Turning a generator's control knob from run to choke must pull the carburettor's choke cable; its other positions must leave the cable alone. This part passes on that one movement. Datum: the knob's axis, angles anticlockwise from the right, heights from the base plate.

- Pivot: a boss on the base, 13.7 mm diameter, 2.7 mm high.
- Above: a disc from 3 to 5 mm, turned by the knob. Its round lug, 10 mm diameter on a radius of 22 mm, stands at 0° in run and 40° in choke.
- Cable: a 1.2 mm wire, runs level, 12.6 mm below the axis and 1.5 mm up, from a sheath on the left. It must move 8 to 10 mm and stay nearly straight. Allow 20 N. A spring draws it back.
- Rest peg: 4 mm diameter, radius 13 mm, at 225°.
- Keep clear of a 9 mm boss at radius 15 mm, 90°.
- 50,000 a year.

The lug has to push in one direction only, so the arm is a loose lever under the disc with an upright peg in the lug's path. In the knob's other positions the lug moves away and the arm stays on its rest.

It is moulded in PA6 with 30% glass, 2.5 mm thick in the 3 mm space. The hub turns on the boss with about 0.3 mm of play.

The 5 mm peg stands on a radius of 24 mm at 18°, where the lug just touches it in run. The cable's eye is on a radius of 13 mm at 250°. It swings to 290°, evenly about the lowest point, so the wire moves 8.9 mm and strays only 0.4 mm from its line.

The wire comes in at the arm's own height, where a solid side would be in its way, and only 0.2 mm is free below the arm and 0.3 mm above. So the top of the eye's arm is 1.2 mm lower from a radius of 10.5 mm outward, which leaves 1.3 mm round the eye; the peg's arm keeps its 2.5 mm. The wire lies on this step, 0.3 mm under the disc and 0.6 mm above its line, with its end bent 1.3 mm down into the eye, and the disc keeps it from lifting out. Its 20 N, 2.5 mm out from the step's edge, bend the thin part to about 5 MPa.

The peg's arm is 6 mm wide and passes the 9 mm boss with 0.4 mm to spare in choke. With 20 N on the cable the peg takes 20 × 13/24 = 11 N across its arm, which bends the arm at the hub to about 10 MPa.

CAD program (CadQuery, mm):

```python
"""Choke arm. It lies under the disc, whose lug pushes it only from run to choke.

The origin is on the knob's axis, 13 mm above the base plate.
"""

from math import acos, cos, degrees, hypot, radians, sin, sqrt, tan
import cadquery as cq

DISC_Z = -10
DISC_T = 2
BASE_Z = -13
LUG_R = 22
LUG_D = 10
PEG_R = 24
EYE_R = 13
EYE_ANGLE = 250
HUB_R = 9.5
PEG_ARM_W = 6
EYE_ARM_W = 7
WIRE_D = 1.2
STEP_R = 10.5  # from here outward the eye's arm is lower, and the wire lies on it


def slope(angle):
    return tan(radians(angle))


def polar(r, angle):
    return r * cos(radians(angle)), r * sin(radians(angle))


def turned(x, y, angle):
    """The point (x, y) turned about the origin."""
    return polar(hypot(x, y), angle + degrees(acos(x / hypot(x, y))) * (1 if y >= 0 else -1))


def boss(d, z0, z1, at=(0, 0), draft=0):
    """A round boss, d across at z0, narrowing by the draft toward z1."""
    height = abs(z1 - z0)
    return cq.Workplane(obj=cq.Solid.makeCone(
        d / 2,
        d / 2 - height * slope(draft),
        height,
        cq.Vector(at[0], at[1], z0),
        cq.Vector(0, 0, 1 if z1 > z0 else -1),
    ))


PEG_ANGLE = degrees(acos((LUG_R ** 2 + PEG_R ** 2 - (LUG_D / 2 + 2.5) ** 2) / (2 * LUG_R * PEG_R)))  # from a lug to the peg that it touches

# where the sides of each arm leave the hub
peg_h = PEG_ARM_W / 2
eye_h = EYE_ARM_W / 2
peg_root = sqrt(HUB_R ** 2 - peg_h ** 2)
eye_root = sqrt(HUB_R ** 2 - eye_h ** 2)
between = (PEG_ANGLE + EYE_ANGLE) / 2

arm = (
    cq.Workplane("XY", origin=(0, 0, BASE_Z + 0.2))
    .moveTo(*turned(peg_root, -peg_h, PEG_ANGLE))
    .lineTo(*turned(PEG_R, -peg_h, PEG_ANGLE))
    .threePointArc(polar(PEG_R + peg_h, PEG_ANGLE), turned(PEG_R, peg_h, PEG_ANGLE))
    .lineTo(*turned(peg_root, peg_h, PEG_ANGLE))
    .threePointArc(polar(HUB_R, between), turned(eye_root, -eye_h, EYE_ANGLE))
    .lineTo(*turned(EYE_R, -eye_h, EYE_ANGLE))
    .threePointArc(polar(EYE_R + eye_h, EYE_ANGLE), turned(EYE_R, eye_h, EYE_ANGLE))
    .lineTo(*turned(eye_root, eye_h, EYE_ANGLE))
    .threePointArc(polar(HUB_R, between + 180), turned(peg_root, -peg_h, PEG_ANGLE))
    .close()
    .extrude(DISC_Z - 0.3 - (BASE_Z + 0.2), taper=1)
)

result = (
    arm
    .union(boss(5, DISC_Z - 0.3, DISC_Z + DISC_T, polar(PEG_R, PEG_ANGLE), 1))
    .cut(boss(14, DISC_Z, BASE_Z, draft=0.5))
    .cut(boss(2.5, DISC_Z, BASE_Z, polar(EYE_R, EYE_ANGLE), 0.5))
    .cut(boss(80, DISC_Z, DISC_Z - 0.3 - WIRE_D, polar(STEP_R + 40, EYE_ANGLE), 1))  # the wire's step, cut so wide that its edge is nearly straight
)
```
